Please design the flexure for a shaker's guide. Four of them, in two crossed pairs, let the table circle but not turn. We need 12,000 a year.

Each is clamped at both ends on flat seats 14 mm long, whose centres are 64 mm apart. Each seat has two M3 screws, 6.5 mm apart along the length. Their heads press on a stainless strip, 14 mm long, 8.5 mm high and 1.2 mm thick, that holds the flexure against the seat. At most ends a ledge 4.5 mm from the screw line lines up the flexure's edge. One end moves 1.5 mm to either side of straight, staying parallel, up to 18 times a second, for years. Along its length it takes up to 13 N, push and pull.

The two ends of a flexure may sit up to 0.8 mm apart in height. It must accept that when it is clamped, without being forced. Spills and cleaning fluid can reach it.

Bending life settles this part. The free length between the clamps is 64 - 14 = 50 mm. In 0.4 mm strip, 1.5 mm of travel gives 3 x 193,000 x 0.4 x 1.5 / 50² = 139 MPa, which spring-hard stainless 301 stands without end. Twice the thickness would double the stress and make it eight times as stiff.

It must not buckle either. With a height of 9 mm and both ends held sideways, it would do so at 4π² x 193,000 x (9 x 0.4³ / 12) / 50² = 146 N, against 13 N in use. The 9 mm also puts its edge on the ledges.

One end has two round 3.4 mm holes. The other has slots 5.4 mm high, which allow 1 mm up or down before the screws are tightened.

At 12,000 a year it is blanked from strip, 78 mm long with 1 mm corners. It is then polished, since cracks start at burrs and scratches.

The part in build123d (millimetres):

```python
"""Leaf spring. A guide leaf, clamped at both ends; the slots are at the -x end"""

from build123d import *

LEAF_L = 78
LEAF_H = 9
LEAF_T = 0.4
LEAF_SLOT = 5.4
CLAMP_L = 14
CLAMP_PITCH = 6.5
CLAMP_X = (LEAF_L - CLAMP_L) / 2
CLEAR = {3: 3.4, 4: 4.5, 5: 5.5}  # ISO 273 medium
CLAMP_HOLES = [Pos(s * CLAMP_PITCH / 2, 0) for s in (-1, 1)]

with BuildPart() as leaf:
    with BuildSketch():
        RectangleRounded(LEAF_L, LEAF_H, 1)
        with Locations((CLAMP_X, 0)), Locations(*CLAMP_HOLES):
            Circle(CLEAR[3] / 2, mode=Mode.SUBTRACT)
        with Locations((-CLAMP_X, 0)), Locations(*CLAMP_HOLES):
            SlotOverall(LEAF_SLOT, CLEAR[3], rotation=90, mode=Mode.SUBTRACT)
    extrude(amount=LEAF_T)

result = leaf.part
```
